An upright air cylinder is hung from a beam by this piece. All sizes are from the cylinder's axis and the beam's underside.

- The beam has a 16 mm bore that centres the piece. Four M5 screws project 10 mm below it, on a 28 mm circle, at 45° to the beam.
- The cylinder ends in four posts, 9 mm in diameter, on a 56 mm circle, in line with the beam and across it. Their tops are 33 mm below the beam.
- An M5 × 30 screw passes down each post, which is 14 mm long, into the cylinder's head.
- The cylinder has a 32 mm bore. It normally works at 0.2 MPa and may see 0.6 MPa, pushing or pulling.
- It is in view and gets wiped clean.
- One per machine, 40 machines a year.

Everything lies round one axis, so the piece is turned from 6061-T6 bar, then drilled and tapped. Its spigot, 15.96 mm in diameter and 4 mm high, centres it in the beam.

The lower end is a flange of 70 mm, which covers the posts. It is 11 mm thick: the screw heads sink in by 5.5 mm and the same is left beneath them. Above it a 40 mm neck leaves the heads free and has 3.5 mm of wall outside the beam's M5 threads. These are 11.5 mm deep for 10 mm of screw.

The rims of the four counterbores in the flange have a chamfer of 0.3 mm, because a cloth and fingers pass there and would catch on a sharp edge.

At 0.6 MPa the cylinder pushes with 804 × 0.6 = 480 N, or 120 N for each screw, so strength is no issue. Only 22 mm is free above the flange, less than a 30 mm screw needs. The posts are therefore screwed on before the piece goes to the beam.

CAD program (CadQuery, mm):

```python
"""Hanger. Z = 0 is the flange's lower face, which lies on the posts; the beam's underside is at Z = 33. X runs along the beam."""

from math import ceil
import cadquery as cq

# M5 screws
SIZE = 5
PITCH = 0.8
CLEARANCE = 5.5
COUNTERBORE = 9.5
LEAD_IN, PLAY = 0.5, 0.04
RIM_BREAK = 0.3  # on the counterbores, where a cloth and fingers pass

CROSS_BEAM_T = 20
CROSS_BEAM_Z = 966
PLATE_D = 70
PLATE_T = 11
HEAD_T = 26
POST_CIRCLE = 28
TIE_POST_L, SHORT_POST_L, END_CAP_Z = 42, 14, 840
NECK_D = 40
PILOT_D = 16
PILOT_H = 4
HANGER_H = CROSS_BEAM_Z - (END_CAP_Z + PLATE_T + TIE_POST_L + HEAD_T + SHORT_POST_L)
POST_SCREW_SUNK = 5.5  # depth of the counterbore
HANGER_SCREW_CIRCLE = 14
HANGER_SCREW_L = 30

# Full thread: a pitch and a half past the tip.
thread_depth = ceil(2 * (HANGER_SCREW_L - CROSS_BEAM_T + 1.5 * PITCH)) / 2

c, pilot = LEAD_IN, PILOT_D - PLAY
profile = [  # (diameter, z)
    (0, 0), (PLATE_D - 2 * c, 0), (PLATE_D, c), (PLATE_D, PLATE_T - c), (PLATE_D - 2 * c, PLATE_T),
    (NECK_D, PLATE_T), (NECK_D, HANGER_H - c), (NECK_D - 2 * c, HANGER_H),
    (pilot, HANGER_H), (pilot, HANGER_H + PILOT_H - c), (pilot - 2 * c, HANGER_H + PILOT_H), (0, HANGER_H + PILOT_H),
]
part = (
    cq.Workplane("XZ")
    .polyline([(d / 2, z) for d, z in profile])
    .close()
    .revolve(360, (0, 0, 0), (0, 1, 0))
)

# Post screws: counterbored holes through the flange
flange_top = cq.Workplane("XY", origin=(0, 0, PLATE_T))
part = (
    part.copyWorkplane(flange_top)
    .polarArray(POST_CIRCLE, 0, 360, 4)
    .cboreHole(CLEARANCE, COUNTERBORE, POST_SCREW_SUNK)
    .edges("%CIRCLE")
    .filter(lambda e: abs(e.radius() - COUNTERBORE / 2) < 1e-3 and abs(e.Center().z - PLATE_T) < 1e-3)
    .chamfer(RIM_BREAK)
)

# Hanger screws: blind threads; the core hole goes three pitches further
neck_top = cq.Workplane("XY", origin=(0, 0, HANGER_H))
part = (
    part.copyWorkplane(neck_top)
    .polarArray(HANGER_SCREW_CIRCLE, 45, 360, 4)
    .hole(SIZE, thread_depth)
    .copyWorkplane(neck_top)
    .polarArray(HANGER_SCREW_CIRCLE, 45, 360, 4)
    .hole(round(SIZE - PITCH, 2), thread_depth + 3 * PITCH)
)

result = part
```
